This lid is the front, top and rear of a controller. It drops into a channel 318 wide inside, 229 deep, with 102 high sides and 3 mm inner bends. Wiring reaches 95 high.

Datum: middle of the channel's floor; (x,height), mm, x right from the front.

Both panels: 6-32 threads (±81,7.7), in faces 111 forward and 111.3 rearward.

Front: switch 14x28.6 (-121,41.6); 6.4 lamps (±24.15,41.6) (±72.45,41.6); 12.4 socket (121,29.9).

Rear:
- snap-in inlet 27.5x20 for 1.2 sheet (-113,39.6)
- fan, 57 bore, 6-32 screws on a 50 square (-58,61.5); 5.5 lead bush (-61,95)
- board-mounted D-subs, x=-19 to 149.4, 29.9 up, flanges 12.5 high at 111.1, shells 5.9 beyond
- spare 9-way ports (9.5,64) (9.5,85)
- keyboard socket, 16 body, screws 23 apart (-113,76.3)

Loads: 100 N on top, 60 N into the inlet. Solvent splashes, alcohol wipes. 200 yearly.

Solvent rules out paint, and the inlet wants 1.2 mm sheet, so I use 304 stainless: laser cut, bent twice at a 1.2 mm inner radius, then passivated.

At 317.2 mm wide it has 0.4 mm clearance on each side. Its lower corners are rounded to 3 mm to clear the channel's bends. The panels stand on the floor, so a load on the top goes straight down through them. In the middle, a 200 mm wide strip sees 100 × 222.6 / 4 / 48 mm³ = 116 MPa, below yield at about 205 MPa. The top's free edges and the thin inlet panel need testing.

The D-sub shells project through the rear, so the lid must be hooked over them at a tilt. One slot, 175.2 × 12.7 mm, spans them all and leaves room above and below the shells. The fan leads' hole ends 0.15 mm from the bend, where folding would distort it, so it is drilled afterwards.

The model, in CadQuery:

```python
"""Cover."""

import cadquery as cq

NO4_CLEAR = 3.2
NO6_CLEAR = 4.2
COVER_W, COVER_D, COVER_H, COVER_T, COVER_R, COVER_CORNER = 317.2, 225, 100.3, 1.2, 1.2, 3
COVER_SCREW_X, COVER_SCREW_H = (-81, 81), 7.7
ROW_H, SOCKET_H = 41.6, 29.9
SWITCH = (-121, ROW_H)
SWITCH_CUT = (14, 28.6)
LAMP_PITCH = 48.3
LAMP_HOLE = 6.4
LAMPS = [((i - 1.5) * LAMP_PITCH, ROW_H) for i in range(4)]
PENDANT, PENDANT_HOLE = (121, SOCKET_H), 12.4
DSUB = {9: (30.8, 25, 16.3), 15: (39.1, 33.3, 24.7), 25: (53, 47, 38.4)}
WINDOW, WINDOW_L, WINDOW_H = (65.2, SOCKET_H), 175.2, 12.7
SPARE_PORTS, PORT_CUT = [(9.5, 64), (9.5, 85)], (21, 11.7)
KEYBOARD, KEYBOARD_D, KEYBOARD_SCREWS = (-113, 76.3), 16.3, 23
INLET = (-113, 39.6)
INLET_CUT = (27.5, 20)
FAN = (-58, 61.5)
FAN_PITCH = 50
FAN_BORE = 57
FAN_SCREWS = [(FAN[0] + i * FAN_PITCH / 2, FAN[1] + j * FAN_PITCH / 2) for i in (-1, 1) for j in (-1, 1)]
FAN_BUSH = (-61, 95)
BUSH_HOLE = 5.5


def d_shape(width, height, corner):
    """Outline of a D-sub: flanks at 10 degrees, the wide side up; width is over the sharp corners."""
    return cq.Sketch().trapezoid(width, height, 80, angle=180).vertices().fillet(corner)


drilled = True

cover_screws = [(x, COVER_SCREW_H) for x in COVER_SCREW_X]
port_screws = [(x + i * DSUB[9][1] / 2, z) for x, z in SPARE_PORTS for i in (-1, 1)]
keyboard_screws = [(KEYBOARD[0] + i * KEYBOARD_SCREWS / 2, KEYBOARD[1]) for i in (-1, 1)]

inside = (
    cq.Workplane("XY")
    .box(COVER_W, COVER_D - 2 * COVER_T, COVER_H - COVER_T, centered=(True, True, False))
    .edges("|X and >Z")
    .fillet(COVER_R)
)
cover = (
    cq.Workplane("XY")
    .box(COVER_W, COVER_D, COVER_H, centered=(True, True, False))
    .edges("|X and >Z")
    .fillet(COVER_R + COVER_T)
    .cut(inside)
)
cover = cover.edges("|Y").edges("<Z").fillet(COVER_CORNER)

# front panel
front = (
    cq.Workplane("XZ")
    .pushPoints([SWITCH])
    .rect(*SWITCH_CUT)
    .pushPoints(LAMPS)
    .circle(LAMP_HOLE / 2)
    .pushPoints([PENDANT])
    .circle(PENDANT_HOLE / 2)
    .pushPoints(cover_screws)
    .circle(NO6_CLEAR / 2)
    .extrude(COVER_D)
)
cover = cover.cut(front)

# rear panel
rear = (
    cq.Workplane("XZ")
    .pushPoints([WINDOW])
    .slot2D(WINDOW_L, WINDOW_H)
    .pushPoints(port_screws + keyboard_screws)
    .circle(NO4_CLEAR / 2)
    .pushPoints([KEYBOARD])
    .circle(KEYBOARD_D / 2)
    .pushPoints([FAN])
    .circle(FAN_BORE / 2)
    .pushPoints(FAN_SCREWS + cover_screws)
    .circle(NO6_CLEAR / 2)
    .extrude(-COVER_D)
)
ports = cq.Workplane("XZ").pushPoints(SPARE_PORTS).placeSketch(d_shape(*PORT_CUT, 3.5)).extrude(-COVER_D)
inlet = cq.Workplane("XZ").pushPoints([INLET]).rect(*INLET_CUT).extrude(-COVER_D).edges("|Y").fillet(2)
cover = cover.cut(rear).cut(ports).cut(inlet)
if drilled:  # close to the bend, so made after it
    cover = cover.cut(cq.Workplane("XZ").pushPoints([FAN_BUSH]).circle(BUSH_HOLE / 2).extrude(-COVER_D))

result = cover
```
